- Lays a covered fibre in line with a cleaver's jaws and shows the cleave length.
- Datum: x = 0 blade plane, y = 0 jaw centre, z = 0 the bed it stands on.
- Bed: x -42 to -13.5, y ±11, M2 threads at x -38.3 and -21.5, y -5.3. From x -13.5 inwards the deck is 1.5 mm higher.
- Jaws: start at x -9.0, grip y ±4.5, fibre axis at z 5.
- Coverings: 0.25, 0.9 and 3.0 mm round, and 3 x 2 mm flat.
- Coating edge to be set 10 to 16 mm from the blade.
- A steel flap, 15.6 mm wide, centred at x -27.2, turns on a 2 mm pin at y 6.5, z 6.3. It opens 110 degrees, where its tail comes down to z 3.
- Two 5 x 3 mm magnets at x -32.4 and -26.8, y -5.3 pull the flap shut.
- 2,000 a year; handled all day.

Straight grooves in a flat top suit milling, so this is 6061, anodised against wear.

The top face is at z 5, level with the fibre's axis. A 90 degree vee that is d/√2 deep puts a round covering's centre exactly there, so the two vees are 0.18 and 0.64 mm deep. The cord lies in a round trough 1.5 mm deep, and the flat cable on shoulders cut 1 mm deep over the same trough. All three grooves lie between y -2.2 and 3.7, within the jaws' grip.

The block ends at x -9.1, just short of the jaws, and its underside is relieved by 1.6 mm to pass over the deck. Engraved ticks run from 10 to 17 mm.

Two lugs hold the flap's pin, 16 mm apart for a 15.6 mm flap. Between them the top is cut down to z 3, where the opened flap's tail comes to rest. Screw heads and magnets are sunk.

The model, in CadQuery:

```python
"""Holder."""

from math import cos, radians, sin, sqrt
import cadquery as cq


def turned(point, angle):
    a = radians(angle)
    return point[0] * cos(a) - point[1] * sin(a), point[0] * sin(a) + point[1] * cos(a)


DECK = 26.5
BED_X = -13.5
BED_Z = 25
M2_CLEAR = 2.2
M2_HEAD = 4.2
GRIP = 0.02
FIBRE_Z = 30
HOLDER_X, HOLDER_Y, HOLDER_H = (-46.7, -9.1), 8.5, FIBRE_Z - BED_Z
HOLDER_SCREWS = [(-38.3, -5.3), (-21.5, -5.3)]
HOLDER_SINK = 2.3
MAGNETS, MAGNET_D, MAGNET_H = [(-32.4, -5.3), (-26.8, -5.3)], 5, 3
VEES = [(-0.2, 0.25), (-1.5, 0.9)]  # IEC 60793 coated fibre of 0.25, and tight buffer of 0.9
CORD_Y, CORD_D, CORD_DEEP, DROP_DEEP = 2.1, 3.175, 1.5, 1  # jacketed cord of 3.0 lies in the trough, flat drop cable of 3 x 2 on its shoulders
TICKS, TICK_DEEP = [(length, -5 if length < 15 else -3) for length in range(10, 18)], 0.2  # cleave length, and where its tick ends
NICK_X, NICK_Y, NICK_DEEP = (-40, -35.5), (-2.7, -0.2), 0.3
FLAP_X, FLAP_W, FLAP_PIN, FLAP_PIN_D, FLAP_LUG_L, FLAP_LUG_R = -27.2, 15.6, (6.5, 6.3), 2, 4.6, 2
FLAP_T = 0.76
FLAP_TOP = 3.2
FLAP_OPEN = 110
FLAP_TAIL = (2.8, 0.4)
FLAP_GAP = (FLAP_X - FLAP_W / 2 - 0.2, FLAP_X + FLAP_W / 2 + 0.2)
FLAP_STOP = FLAP_PIN[1] + turned((FLAP_TAIL[0] - 2 * FLAP_T, FLAP_TOP - 2 * FLAP_T), -FLAP_OPEN)[1] - 2 * FLAP_T  # the open flap's tail rests here


def block(xs, ys, zs):
    """A box between three spans."""
    return cq.Workplane("XY", origin=(xs[0], ys[0], zs[0])).box(
        xs[1] - xs[0], ys[1] - ys[0], zs[1] - zs[0], centered=False
    )


def lug(x):
    y, z = FLAP_PIN
    return (
        cq.Workplane("YZ", origin=(x, 0, 0))
        .moveTo(y - FLAP_LUG_R, HOLDER_H)
        .lineTo(y + FLAP_LUG_R, HOLDER_H)
        .lineTo(y + FLAP_LUG_R, z)
        .threePointArc((y, z + FLAP_LUG_R), (y - FLAP_LUG_R, z))
        .close()
        .extrude(FLAP_LUG_L)
    )


def vee(plane, origin, depth, distance):
    return (
        cq.Workplane(plane, origin=origin)
        .polyline([(0, -depth), (depth, 0), (-depth, 0)])
        .close()
        .extrude(distance)
    )


left, right = FLAP_GAP
length_x = HOLDER_X[1] - HOLDER_X[0]

holder = (
    block(HOLDER_X, (-HOLDER_Y, HOLDER_Y), (0, HOLDER_H))
    .union(lug(left - FLAP_LUG_L))
    .union(lug(right))
    .cut(block((BED_X, 0), (-HOLDER_Y, HOLDER_Y), (0, DECK - BED_Z + 0.1)))
    .cut(
        block(FLAP_GAP, (FLAP_PIN[0] - FLAP_LUG_R - 0.2, HOLDER_Y + 3), (FLAP_STOP, HOLDER_H))
        .edges("|Z")
        .fillet(1.2)
    )
)

# cable troughs and fibre grooves
holder = holder.cut(
    block(HOLDER_X, (CORD_Y - CORD_D / 2, CORD_Y + CORD_D / 2), (HOLDER_H - DROP_DEEP, HOLDER_H))
).cut(
    cq.Workplane("YZ", origin=(HOLDER_X[0], CORD_Y, HOLDER_H - CORD_DEEP + CORD_D / 2))
    .circle(CORD_D / 2)
    .extrude(length_x)
)
for y, d in VEES:
    holder = holder.cut(vee("YZ", (HOLDER_X[0], y, HOLDER_H), d / sqrt(2), length_x))

# nicks and ticks
for y in NICK_Y:
    holder = holder.cut(vee("YZ", (NICK_X[0], y, HOLDER_H), NICK_DEEP, NICK_X[1] - NICK_X[0]))
for length, end in TICKS:
    holder = holder.cut(vee("XZ", (-length, -HOLDER_Y, HOLDER_H), TICK_DEEP, -(end + HOLDER_Y)))

# screws, magnets and the flap's pin
holder = (
    holder.copyWorkplane(cq.Workplane("XY", origin=(0, 0, HOLDER_H)))
    .pushPoints(HOLDER_SCREWS)
    .cboreHole(M2_CLEAR, M2_HEAD, HOLDER_SINK)
    .pushPoints(MAGNETS)
    .hole(MAGNET_D + 0.1, MAGNET_H)
    .cut(
        cq.Workplane("YZ", origin=(HOLDER_X[0], 0, 0))
        .moveTo(*FLAP_PIN)
        .circle((FLAP_PIN_D - GRIP) / 2)
        .extrude(-HOLDER_X[0])
    )
)

result = holder
```
